Pilots put a dark glass over the camera's lens on bright days and take it off indoors, with cold fingers and no tools. Design its carrier; 3,000 a year.

z = 0 is the lens's front face, forward positive, on the optical axis. The lens ends in a lip 16.4 mm across and 0.6 mm thick, with a neck of 15.4 mm behind it. At the left and right the lip has a notch 1.65 mm wide. The lens's own glass is 11.6 mm across and must stay uncovered. The filter glass is 0.5 mm thick and is cut to whatever outline you choose.

Behind the front face, a hood leaves room out to 9.7 mm radius at the top. The carrier must not turn, rattle or fall off beside four fast motors, and must not scratch the lens's glass.

It is hooked under the lip at the bottom and snapped over it at the top, so one fingernail is enough. PA6 suits a thin arm that bends many times.

The hook's barb is 4.4 mm wide and catches 0.35 mm behind the lip. The latch is an arm that thins from 1.3 to 0.7 mm toward its tip. Its ramp is set 0.15 mm tight against the lip, which draws the frame home and stops rattle. A tab lifts it at about 4 N, still to be tested, and a beak over the tip limits the lift. Two keys, 1.6 mm wide, sit in the lip's notches and stop rotation.

The back is 0.7 mm thick, and a 0.9 mm recess in front of it takes the glass. The opening is 12.6 mm at its narrowest. A window and a slot in front of the catches let the mould form them without slides. The bar above the glass is thin, so the camera should not be tilted by this frame.

The part in build123d (millimetres):

```python
"""Filter frame. Its back face, z = 0, lies on the lens. It is hooked under the lens's lip and pressed home on its keys; a nail under the tab lifts the latch."""

from math import radians, tan
from build123d import *

LENS_R = 8.2
LENS_LIP = 0.6
FILTER_BACK_T = 0.7
FILTER_H = 1.6
FILTER_APERTURE = 13.6
FILTER_EDGE = [(4.3, 6.6), (5.6, 8.9), (7.7, 7.5), (9.3, 5.4)]
FILTER_WINDOW = [(3.9, 5.6), (5.7, 7.9), (8.5, 5.2)]
FILTER_EDGE_TOP, FILTER_WINDOW_TOP = 7.1, 6.3
CLIP_R = 9.2
CLIP_W = 8
CLIP_L = 1.4
BARB_W = 4.4
BARB = 0.35
CLIP_PLAY = 0.05
APERTURE_BEVEL = 0.45
BARB_RAMP, LATCH_PRELOAD = 15, 0.15  # the latch's ramp is sprung onto the lens's lip, and draws the frame home
LATCH_TAPER, LATCH_ROOT, LATCH_BARB_W, HEEL_R, HEEL_W = 0.55, 5.6, 2, 7.6, 2.6  # the arm thins from 1.3 to 0.7, and lets go with 4 N on the tab
LATCH_LIFT, LIFT_STOP = 0.8, (-3.2, 9.9)  # a beak over the arm's tip limits its lift
KEY_W, KEY_R = 1.6, 7.8  # two keys in notches of the lens's lip
TAB_W, TAB_R, TAB_H = 5, 9.8, 3.7
LOW = (Align.CENTER, Align.CENTER, Align.MIN)


def rounded(points, radius):
    """A polygon with all its corners rounded."""
    with BuildSketch() as shape:
        with BuildLine():
            Polyline(*points, close=True)
        make_face()
        if radius:
            fillet(shape.vertices(), radius)
    face = shape.face()
    return face if face.normal_at().Z > 0 else -face


def turned(profile):
    """A solid of revolution about z, from points (radius, z)."""
    with BuildPart() as solid:
        with BuildSketch(Plane.XZ):
            add(rounded(profile, 0))
        revolve(axis=Axis.Z)
    return solid.part


def filter_outline(points, top, radius):
    """Four-fold outline: an arc over the lens at top and bottom, and straight flanks."""
    with BuildSketch() as outline:
        with BuildLine():
            for side in (1, -1):
                ThreePointArc((-points[0][0], side * points[0][1]), (0, side * top), (points[0][0], side * points[0][1]))
                Polyline(*[(side * x, y) for x, y in points], *[(side * x, -y) for x, y in points[::-1]])
        make_face()
        if radius:
            fillet(outline.vertices(), radius)
    face = outline.face()
    return face if face.normal_at().Z > 0 else -face


def clip_gaps():
    """A window in front of the lower hook, and the slot that frees the latch arm; the mould forms both catches through them."""
    bore = LENS_R + CLIP_PLAY
    with BuildSketch() as window:
        Circle(bore)
        Circle(FILTER_EDGE_TOP + 0.15, mode=Mode.SUBTRACT)
        Rectangle(BARB_W, 2 * LENS_R, align=(Align.CENTER, Align.MAX), mode=Mode.INTERSECT)
    with BuildSketch() as slot:
        Circle(bore)
        Rectangle(2 * LATCH_ROOT, 2 * TAB_R, align=(Align.CENTER, Align.MIN), mode=Mode.INTERSECT)
        add(filter_outline(FILTER_EDGE, FILTER_EDGE_TOP, 0), mode=Mode.SUBTRACT)
    return window.sketch + slot.sketch


def barb(left, width, low, preload):
    """A piece of a ring whose ramp bears behind the lens's lip."""
    bore, tip = LENS_R + CLIP_PLAY, LENS_R - BARB
    root, edge = ((radius - LENS_R + preload) * tan(radians(BARB_RAMP)) - LENS_LIP for radius in (bore, tip))
    with BuildPart() as catch:
        add(turned([(bore, root), (tip, edge), (tip, edge - 0.15), (bore, -CLIP_L)]))
        with Locations((left, low, 0)):
            Box(width, CLIP_R, CLIP_L, align=(Align.MIN, Align.MIN, Align.MAX), mode=Mode.INTERSECT)
    return catch.part


bore, horn = LENS_R + CLIP_PLAY, FILTER_EDGE[1]
window = filter_outline(FILTER_WINDOW, FILTER_WINDOW_TOP, 1)
with BuildPart() as frame:
    with BuildSketch(Plane.XY.offset(-LENS_LIP)):
        Circle(CLIP_R)
        Rectangle(2 * LATCH_ROOT, CLIP_R, align=(Align.CENTER, Align.MIN), mode=Mode.SUBTRACT)
        Circle(bore, mode=Mode.SUBTRACT)
        with PolarLocations(KEY_R, 2):
            Rectangle(LENS_LIP, KEY_W, align=(Align.MIN, Align.CENTER))
    extrude(amount=LENS_LIP + FILTER_BACK_T)
    Cylinder(bore, FILTER_BACK_T, align=LOW)
    extrude(filter_outline(FILTER_EDGE, FILTER_EDGE_TOP, 0), amount=FILTER_H)
    with BuildSketch(Plane.XY.offset(-CLIP_L)):  # hook
        Circle(CLIP_R)
        Circle(bore, mode=Mode.SUBTRACT)
        Rectangle(CLIP_W, 2 * CLIP_R, align=(Align.CENTER, Align.MAX), mode=Mode.INTERSECT)
    extrude(amount=CLIP_L + FILTER_H - 0.3)
    with BuildSketch(Plane.XY.offset(-CLIP_L)):  # latch arm
        with Locations((LATCH_TAPER, 0)):
            Circle(CLIP_R)
        Circle(bore, mode=Mode.SUBTRACT)
        with Locations((-CLIP_W / 2, 0)):
            Rectangle(CLIP_W / 2 + LATCH_ROOT, 2 * CLIP_R, align=Align.MIN, mode=Mode.INTERSECT)
    extrude(amount=CLIP_L + FILTER_BACK_T)
    with BuildSketch():  # lift stop
        add(rounded([(-horn[0], horn[1]), (-horn[0], LENS_R - BARB), (LIFT_STOP[0], LENS_R - BARB), LIFT_STOP], 0))
        with Locations((LATCH_TAPER, LATCH_LIFT)):
            Circle(CLIP_R, mode=Mode.SUBTRACT)
    extrude(amount=FILTER_BACK_T)
    with BuildSketch(Plane.XY.offset(FILTER_BACK_T)):
        Circle(TAB_R)
        Circle(bore, mode=Mode.SUBTRACT)
        Rectangle(TAB_W, 2 * TAB_R, align=(Align.CENTER, Align.MIN), mode=Mode.INTERSECT)
    extrude(amount=TAB_H - FILTER_BACK_T)
    extrude(clip_gaps(), amount=FILTER_H, both=True, mode=Mode.SUBTRACT)
    extrude(Pos(0, 0, FILTER_BACK_T) * window, amount=FILTER_H, mode=Mode.SUBTRACT)
    aperture = turned([(0, 0), (FILTER_APERTURE / 2, 0), (FILTER_APERTURE / 2, FILTER_BACK_T - APERTURE_BEVEL),
                       (FILTER_APERTURE / 2 + APERTURE_BEVEL, FILTER_BACK_T), (0, FILTER_BACK_T)])
    add(aperture & extrude(window, amount=FILTER_H, mode=Mode.PRIVATE), mode=Mode.SUBTRACT)
    with BuildSketch():  # the tab's heel bears on the lens when the tab is pushed
        Circle(bore + BARB)
        Circle(HEEL_R, mode=Mode.SUBTRACT)
        Rectangle(HEEL_W, TAB_R, align=(Align.CENTER, Align.MIN), mode=Mode.INTERSECT)
    extrude(amount=FILTER_H)
    add([barb(-BARB_W / 2, BARB_W, -CLIP_R, 0), barb(-CLIP_W / 2, LATCH_BARB_W, 0, LATCH_PRELOAD)])

result = frame.part
```
